An ultrasonic probe, 20 x 20 mm, has to lie flat on a turning wheel. Your part sits between the probe and its fork and lets the probe tilt 10 degrees each way about two crossed axes, both 10 mm above the sole.

The fork's cheeks are 35 mm apart. From each, a removable 2.5 mm pin points inward and ends 14 mm from the centre. The probe has a 2.6 mm socket, 4 mm deep, in two opposite sides. It is held there by M4 screws with 6 mm of thread and a 2.5 x 4 mm point, backed out to change the probe.

The force is 20 N at most. Water runs over it all day, and the wheel passes 10 mm below the pivots. 72 a year.

Two crossed tilt axes make this a ring: outside it swings on the fork's pins, inside it holds the probe. Brass C360 doesn't rust, runs well on steel pins and mills cleanly, and 72 a year are easily cut from the block.

The ring is 34 mm square, leaving 0.5 mm to each cheek. The walls on the fork's axis are 5 mm thick with reamed 2.6 mm bores. The pins reach 3 mm into them and stop short of the window.

The window is 24 x 20.6 mm. The wide way leaves 2 mm each side of the probe, enough for it to tilt 10 degrees inside the ring. The narrow way guides it with 0.3 mm. There the walls are 6.7 mm, enough for the whole 6 mm of M4 thread.

At 8 mm thick, a fully tilted ring still clears the wheel by about 3 mm.

The model, in CadQuery:

```python
"""Gimbal. Its origin is where the two tilt axes cross, 10 above the sole; the fork's pins lie along x, the probe's screws along y."""

import cadquery as cq

PROBE = (20, 30.5)
GIMBAL = (34, 8)
GIMBAL_WALL = 5
PIVOT_BORE = 2.6
PIVOT_THREAD = (4, 6)

probe = PROBE[0]

size, t = GIMBAL
length = size + probe - PROBE[0]
window = cq.Workplane("XY").box(size - 2 * GIMBAL_WALL, probe + 0.6, t).edges("|Z").fillet(2.5)
ring = (
    cq.Workplane("XY")
    .box(size, length, t)
    .edges("|Z")
    .fillet(4)
    .cut(window)
    .cut(cq.Workplane("YZ").circle(PIVOT_BORE / 2).extrude(size / 2, both=True))
    .cut(cq.Workplane("XZ").circle(PIVOT_THREAD[0] / 2).extrude(length / 2, both=True))
)

result = ring
```
